This lid encloses the drive board on top of a stepper motor, to IP20 and beside 50 V, 20,000 times a year; distances run back from the mounting face, sideways from the shaft, and up from the motor's underside. The board's top is at 63.7 mm, held by M2.5 screws at 72.5 mm (±17.5) and 33.5 mm (±15.5) with 3 mm metal sleeves of 4 mm diameter on it; headers pass through at 62.6 mm (three, 13.4 apart, up to 9.9 x 5.9), 49.6 mm (5.6 x 18, with a nose 1.6 forward) and 36.4 mm (8.4 x 13.8), as do 4.8 x 2.7 mm lamp lenses at 49.8 and 41.5 mm (−15.6), whose flanges end at 68.55 mm and must be trapped. Around a 52.2 mm wide tray floor at 57.3 to 59.5 mm it meets a rear housing, 56 mm wide and 70.8 mm high, at 81 mm, and a 0.5 mm label lies flush over both.

Many openings, an insulating wall and flame resistance beside 50 V point to moulded PC-ABS V0. The mould parts at the waist, 59 mm up, where the cover is widest. Below that it tucks in toward the motor.

The core also shuts the open rear end against the cavity, so the inner sides lean 3°. The side walls are about 1.7 mm at the waist and 2 mm at the top. They clear the tray by at least 0.2 mm, except at the two foremost corners: the cover is rounded inside there and the tray floor is sharp, which leaves only 0.09 mm. Those two corners of the tray must be rounded by 1 mm to keep 0.2 mm there too. A gap of 0.15 mm at the foot of the rear edge keeps cover and housing from fighting.

The ceiling is at 68.7 mm, which traps the lamp flanges with 0.15 mm of play. A recess 0.5 mm deep takes the label.

Four 8.2 mm bosses reach down to the board. The sleeves press into 3.92 mm holes in them and carry the screw force, so the plastic is not left to creep. Wells of 5.6 mm sink the heads beneath the label. The supply and I/O windows leave at least 0.4 mm around their headers.

The model, in CadQuery:

```python
"""Drive cover."""

from math import atan2, cos, pi, radians, sin, tan
import cadquery as cq

FRONT_CAP_L, REAR_CAP_L, TRAY_L = 10.5, 11, 6
SHEET, STATOR_SHEETS = 0.5, 107
STACK_L = STATOR_SHEETS * SHEET
STACK_REAR = -FRONT_CAP_L - STACK_L
MOTOR_REAR = STACK_REAR - REAR_CAP_L
SEAM = MOTOR_REAR - TRAY_L
OVERALL_L = 96  # from the mounting face to the rear housing's brow
ROOT_R = 0.6
HALF_W, NOSE_X, NOSE_CUT = 28, -22, (12.6, 7.2)
BOTTOM = 57.6
WAIST = 59
TOP = 70.8
BEVEL = 1.8
BLEND = 0.8
WALL = 1.7
CEILING = 68.7
SEAM_GAP = 0.15
OVERLAY_T, OVERLAY_INSET = 0.5, 6
BOARD_TOP = 63.7
COVER_SCREWS = [(x, side * y) for x, y in ((-72.5, 17.5), (-33.5, 15.5)) for side in (1, -1)]  # under the overlay
SLEEVE_L = 3
COVER_HOLE_D = 3.92
COVER_SEAT = BOARD_TOP + SLEEVE_L
COVER_BOSS_D = 8.2
COVER_WELL_D = 5.6
PORT_X, PORT_PITCH, PORT_WINDOW = -62.6, 13.4, (11.2, 6.8)
POWER_X = -49.6
POWER_SIZE = (5.6, 18, 9.2)
POWER_NOSE = (1.6, 8.6)
IO_X, IO_SIZE = -36.4, (8.4, 13.8, 9.3)
WINDOW_PLAY = 0.5
LAMP_X = (-49.8, -41.5)
LAMP_Y = -15.6
LENS = (4.8, 2.7)


def row(count, pitch):
    return [(k - (count - 1) / 2) * pitch for k in range(count)]


def outline(corners, radius=None):
    """A face through corners (x, y), rounded where a radius is given."""
    sketch = cq.Sketch().polygon([*corners, corners[0]])
    return sketch.vertices().fillet(radius).reset() if radius else sketch


def drafted(sketch, start, end, draft):
    """A prism from the height start to end that narrows by the draft angle."""
    return cq.Workplane("XY", origin=(0, 0, start)).placeSketch(sketch).extrude(end - start, taper=draft)


def drafted_discs(d, start, end, draft=0):
    """Round prisms at the cover screws."""
    return (
        cq.Workplane("XY", origin=(0, 0, start))
        .pushPoints(COVER_SCREWS)
        .circle(d / 2)
        .extrude(end - start, taper=draft)
    )


def box_corners(size, at=(0, 0)):
    return [(at[0] + a * size[0] / 2, at[1] + b * size[1] / 2) for a, b in ((1, -1), (1, 1), (-1, 1), (-1, -1))]


def nose_corners(inset, rear):
    """The drive's plan, with its cut front corners."""
    slant = atan2(NOSE_CUT[1], NOSE_CUT[0])
    half = [
        (NOSE_X - inset, HALF_W - NOSE_CUT[1] - inset * tan(pi / 4 - slant / 2)),
        (NOSE_X - NOSE_CUT[0] - inset * tan(slant / 2), HALF_W - inset),
        (rear, HALF_W - inset),
    ]
    return half + [(x, -y) for x, y in reversed(half)]


PANEL_Z = TOP - OVERLAY_T


def overlay_recess():
    return drafted(outline(nose_corners(OVERLAY_INSET - 0.2, -OVERALL_L - 2), 0.8), PANEL_Z, TOP + 1, -5)


def header_windows():
    """Openings for the five headers, in the cover and in the overlay."""
    back = POWER_X - POWER_SIZE[0] / 2 - WINDOW_PLAY
    flange = POWER_X + POWER_SIZE[0] / 2 + WINDOW_PLAY
    nose = flange + POWER_NOSE[0]
    long, short = POWER_SIZE[1] / 2 + WINDOW_PLAY, POWER_NOSE[1] / 2 + WINDOW_PLAY
    power = [(back, -long), (flange, -long), (flange, -short), (nose, -short),
             (nose, short), (flange, short), (flange, long), (back, long)]
    return [
        *[box_corners(PORT_WINDOW, (PORT_X, y)) for y in row(3, PORT_PITCH)],
        power,
        box_corners((IO_SIZE[0] + 2 * WINDOW_PLAY, IO_SIZE[1] + 2 * WINDOW_PLAY), (IO_X, 0)),
    ]


def cover_skin():
    plan, lean = outline(nose_corners(0, SEAM - 10)), (TOP - BEVEL - WAIST) * tan(radians(1))
    skin = (
        drafted(plan, WAIST, TOP - BEVEL, 1)
        .union(drafted(outline(nose_corners(lean, SEAM - 10 + lean)), TOP - BEVEL, TOP, 45))
        .union(drafted(plan, WAIST, BOTTOM, 35))
    )
    skin = (
        skin.edges()
        .filter(lambda e: e.Center().x > SEAM and min(abs(e.Center().z - z) for z in (BOTTOM, WAIST)) > 0.1)
        .fillet(BLEND)
    )
    seam = cq.Plane(
        origin=(SEAM + SEAM_GAP, 0, BOTTOM),
        xDir=(0, 1, 0),
        normal=(cos(radians(0.6)), 0, -sin(radians(0.6))),
    )
    return skin.intersect(cq.Workplane(seam).rect(100, 100).extrude(80))


def cover_room():
    """Its sides lean 3 degrees, because the core shuts on the cavity along them at the open rear end."""
    room = drafted(outline(nose_corners(WALL - 0.1, SEAM - 10), 1), BOTTOM, CEILING, 3)
    return room.faces(">Z").edges().fillet(ROOT_R)


cover = (
    cover_skin()
    .cut(cover_room())
    .union(drafted_discs(COVER_BOSS_D, CEILING, BOARD_TOP, 1.5))
)

# All that is formed from above: the overlay's recess, windows and screw wells.
cover = cover.cut(overlay_recess())
lamps = [box_corners((LENS[0] + 0.5, LENS[1] + 0.5), (x, LAMP_Y)) for x in LAMP_X]
for corners in header_windows() + lamps:
    cover = cover.cut(drafted(outline(corners, 0.5), PANEL_Z, CEILING, 2))
cover = (
    cover.cut(drafted_discs(COVER_WELL_D, PANEL_Z, COVER_SEAT, 1.5))
    .cut(drafted_discs(COVER_HOLE_D, BOARD_TOP, COVER_SEAT))
)

result = cover
```
